Wanted: the roller that a child's fingers pull to fire a hand-worn water gun.

- It turns on a fixed plastic pin, 4 mm across, between two lever legs 26.4 mm apart.
- The pin goes in last, from the side, through one leg and into the other.
- The fingers pull with 15 to 35 N, and with 40 N at worst, square to the pin.
- The lever swings by 24° at each pull, and the roller should turn with the fingers rather than rub them.
- Hands and roller are wet, and grit may get in.
- No lubricant, and no sharp edge that a finger can reach.
- We use 60,000 a year.

The load is light for a roller of this length: 40 N over 4 × 25 mm is 0.4 MPa on the pin. Plain ABS, injection-moulded and running directly on the pin, is enough.

It is 25.6 mm long, which leaves 0.8 mm of end play between the legs. The bore tapers from 4.8 to 4.3 mm. The narrow end sets the running play at 0.3 mm, and the taper lets the core pin draw out.

Outside, the roller narrows from 11.4 down to 8.6 mm, with one flange of 12.6 mm at its thick end. Since it only narrows from the flange on, it draws out of the mould along its axis. The mould can part at the flange's rim, and no seam then runs along the surface that the fingers pull.

A finger can reach the outer edges of the roller's two ends and the flange's edge toward the fingers. As plain corners, with no radius at all, they would miss the need for no sharp edge, so all three are rounded to a radius of 0.5 mm. The roller still draws out along its axis.

CAD program (build123d, mm):

```python
"""Finger bar."""

import math
from build123d import *

PLAY = 0.3
AXLE_D = 4.0
LEG_OUT = 18
LEG_THICK = 4.6
TOP = Plane.XY


def sketch(points, on=TOP, level=0):
    """A face through corners (u, v) or (u, v, radius)."""
    at, runs = [on.from_local_coords((p[0], p[1], level)) for p in points], []
    for k, p in enumerate(points):
        r, back, ahead = p[2] if p[2:] else 0, (at[k - 1] - at[k]).normalized(), (at[(k + 1) % len(at)] - at[k]).normalized()
        half = math.radians(back.get_angle(ahead)) / 2
        runs.append([at[k] + back * (r / math.tan(half)), at[k] + (back + ahead).normalized() * (r / math.sin(half) - r),
                at[k] + ahead * (r / math.tan(half))] if r else [at[k]])
    edges = []
    for run, following in zip(runs, runs[1:] + runs[:1]):
        edges += [Edge.make_three_point_arc(*run)] if run[1:] else []
        edges += [Edge.make_line(run[-1], following[0])] if (run[-1] - following[0]).length > 1e-6 else []
    return Face(Wire(edges))


def turned(profile, on=TOP, at=(0, 0), half=False):
    """The profile (radius, height) revolved about the plane's normal; a cone that runs into the axis ends in a small flat."""
    origin, spoke = on.from_local_coords(at), on.x_dir if half else (on.x_dir * 0.3 - on.y_dir).normalized()
    flat = lambda end, near: [(0.7, end[1])] * (not end[0] and end[1] != near[1])
    profile = [profile[0], *flat(*profile[:2]), *profile[1:-1], *flat(*profile[:-3:-1]), profile[-1]]
    with BuildPart() as feature:
        revolve(sketch(profile, Plane(origin, x_dir=spoke, z_dir=spoke.cross(on.z_dir))), Axis(origin, on.z_dir), 180 if half else 360, clean=False)
    return feature.solid()


def pad(*solids):
    add(list(solids))


half = LEG_OUT - LEG_THICK - 2 * PLAY
with BuildPart() as roller:
    pad(turned([(2.42, -half), (6.2, -half, 0.5), (6.3, -half + 1), (6.2, -half + 2.4, 0.5), (5.7, -half + 2.6), (4.7, -3, 40), (4.3, half, 0.5),
        ((AXLE_D + PLAY) / 2, half)]))  # the edges that a finger can reach are rounded

result = roller.part
```
